This small gear carries the torque from the first to the second planetary stage of a robot's wrist drive, up to 3.1 N m. A hardened disc 2 mm thick drives it through 18 internal splines of module 0.4, 7.6 mm across at their widest, in which it is glued; beyond the disc it turns three planets of module 0.4 with teeth 7.4 mm wide, inside a fixed ring of 90 teeth, for a reduction of 6:1. From the disc's far side to a hardened washer there are 10.2 mm, or 10.0 mm when the disc's end play is taken up toward the washer; no bearing holds the gear, and 180 are needed a year.

A reduction of 6:1 with a ring of 90 teeth asks for 90 / 5 = 18 teeth, the same count and module as the disc's splines. So one pass of the hob cuts gear and spline together, and the two cannot be out of step.

Over the first 2 mm the teeth are turned down from 8.0 to 7.4 mm to enter the disc. The full teeth behind cannot follow, and make the shoulder on which the disc sits.

Each planet takes 3.1 / (3 × 0.0036) = 287 N. A tooth then bends with about 287 / (7.4 × 0.4) × 2.9 = 280 N/mm², so the steel is 16MnCr5, case-hardened.

At 9.9 mm long, the gear stands 0.3 mm from the washer, and still 0.1 mm when the disc's end play is taken up. The shoulder stops it only the other way, so the glue in the splines keeps it from sliding against the washer. Its ends are ground. The three planets centre it. A 3 mm bore runs through and leaves 1.6 mm under the teeth.

The model, in CadQuery:

```python
"""Wrist output sun."""

import math
import cadquery as cq

BACKLASH, SPLINE_ADDENDUM = 0.04, 0.25
THRUST_T = 0.5
THRUST_PLAY = 0.1
SUN_GAP = 0.3

bearing, lip, flange = (35, 46, 5), 1.5, 2
module, sun_teeth = 0.4, 18
needle = (4, 8, 8)
first_carrier, sun_bore = 2, 3

# levels count from the drive's mounting face; the output points up
bearing_z = -lip - bearing[2]
carrier_z = bearing_z - flange
planet_z = carrier_z - THRUST_T - THRUST_PLAY - needle[2]
first_carrier_z = planet_z - THRUST_PLAY - first_carrier


def sin(degrees):
    return math.sin(math.radians(degrees))


def cos(degrees):
    return math.cos(math.radians(degrees))


def gear_outline(module, teeth, addendum=1, dedendum=1.25, backlash=BACKLASH):
    """Involute teeth of 20 degrees, the first on +x."""
    pitch = module * teeth / 2
    base, tip, root = pitch * cos(20), pitch + module * addendum, pitch - module * dedendum
    middle = (base + tip) / 2
    thick = module * math.pi / 2 - backlash

    def involute(r):
        angle = math.acos(min(base / r, 1))
        return math.tan(angle) - angle

    def on(tooth, flank, r):
        angle = 360 * tooth / teeth + flank * math.degrees(thick / 2 / pitch + involute(pitch) - involute(r))
        return r * cos(angle), r * sin(angle)

    outline = cq.Workplane("XY").moveTo(*on(0, -1, root))
    for k in range(teeth):
        if k > 0:
            outline = outline.lineTo(*on(k, -1, root))
        outline = (
            outline.lineTo(*on(k, -1, base))
            .threePointArc(on(k, -1, middle), on(k, -1, tip))
            .lineTo(*on(k, 1, tip))
            .threePointArc(on(k, 1, middle), on(k, 1, base))
            .lineTo(*on(k, 1, root))
        )
    return outline.close()


length, pitch = carrier_z - THRUST_T - SUN_GAP - first_carrier_z, module * sun_teeth

spline_relief = (
    cq.Workplane("XY")
    .circle(pitch)
    .circle(pitch / 2 + SPLINE_ADDENDUM * module)
    .extrude(first_carrier)
)

result = (
    gear_outline(module, sun_teeth)
    .extrude(length)
    .cut(spline_relief)
    .faces(">Z")
    .workplane(origin=(0, 0, 0))
    .hole(sun_bore)
)
```
